A drone's landing frame stands on pairs of aluminium legs, 20 mm tubes that lean inward by 20° as they rise, and in a hard landing each pair tries to spread with 110 N. This member ties one pair together 56 mm above the ground, where the legs' axes are 466.3 mm apart; it lives in wet grass, mud and stones. 80 are needed a year.

A straight tie in tension needs very little metal. A 12 × 1.2 mm tube of 6061-T6 has 40.7 mm² of section, so 110 N gives under 3 MPa. The rest of its strength is there for stones and knocks, and it weighs only about 50 g. It is no step: a person's 800 N at mid-span would mean about 450 MPa in bending even with both ends held fast, and 6061-T6 yields at about 240 MPa, so nobody may stand on it.

The ends decide the shape. The rail is narrower than the leg, so a 20 mm cope tilted by 20° seats the whole rim of the tube on the leg, and the weld can run all round. The tube is sawn to 457 mm, which stops each end short of the leg's axis but beyond the farthest point of the coped rim. No uncut edge is left to hold the joint open.

Sawing and coping in a jig sets both angles and the spacing together. The rail is then welded in and painted with the frame. Without a vent, the hot air shut in by the second weld would blow through the end of the bead, so a 2 mm hole in the underside, 40 mm from one end, lets it out. The hole is stopped with sealant after painting, which closes the rail against mud.

The model, in FreeCAD:

```python
"""Cross rail, drawn along z with the origin at its middle, 56 above the ground; +x is up."""

import math
import FreeCAD as App
import Part
from FreeCAD import Vector

SKID_X = 247
SKID_Z = 18
LEG_D, RAIL_D, TUBE_WALL = 20, 12, 1.2
LEG_LEAN = 20
CROSS_RAIL_Z = 56
RAIL_LAND = 7
VENT_D, VENT_Z = 2, 185  # 40 from one end; stopped with sealant after painting
X, Z = Vector(1, 0, 0), Vector(0, 0, 1)


def sin(degrees):
    return math.sin(math.radians(degrees))


def cos(degrees):
    return math.cos(math.radians(degrees))


def tan(degrees):
    return math.tan(math.radians(degrees))


def drill(shape, places, d, depth):
    """Holes from each place, a point and the way it faces, down against that way."""
    return shape.cut([Part.makeCylinder(d / 2, depth, point, way * -1) for point, way in places])


def tube(d, wall, start, end):
    base = Vector(0, 0, start)
    outside = Part.makeCylinder(d / 2, end - start, base)
    return outside.cut(Part.makeCylinder(d / 2 - wall, end - start, base))


def leg_x(z):
    return SKID_X - (z - SKID_Z) * tan(LEG_LEAN)


def copes(half, lean):
    """Where legs cross a rail that lies along z."""
    return [(Z * (side * half) + way * LEG_D, way) for side in (-1, 1) for way in [Vector(cos(lean), 0, -side * sin(lean))]]


half = leg_x(CROSS_RAIL_Z)
lean = LEG_LEAN

part = tube(RAIL_D, TUBE_WALL, -half + RAIL_LAND - RAIL_D / 2 * tan(lean), half - RAIL_LAND + RAIL_D / 2 * tan(lean))
part = drill(part, copes(half, lean), LEG_D, 2 * LEG_D)
part = drill(part, [(Vector(-RAIL_D, 0, VENT_Z), X * -1)], VENT_D, RAIL_D)  # through the underside only

result = part
Part.show(result)
```
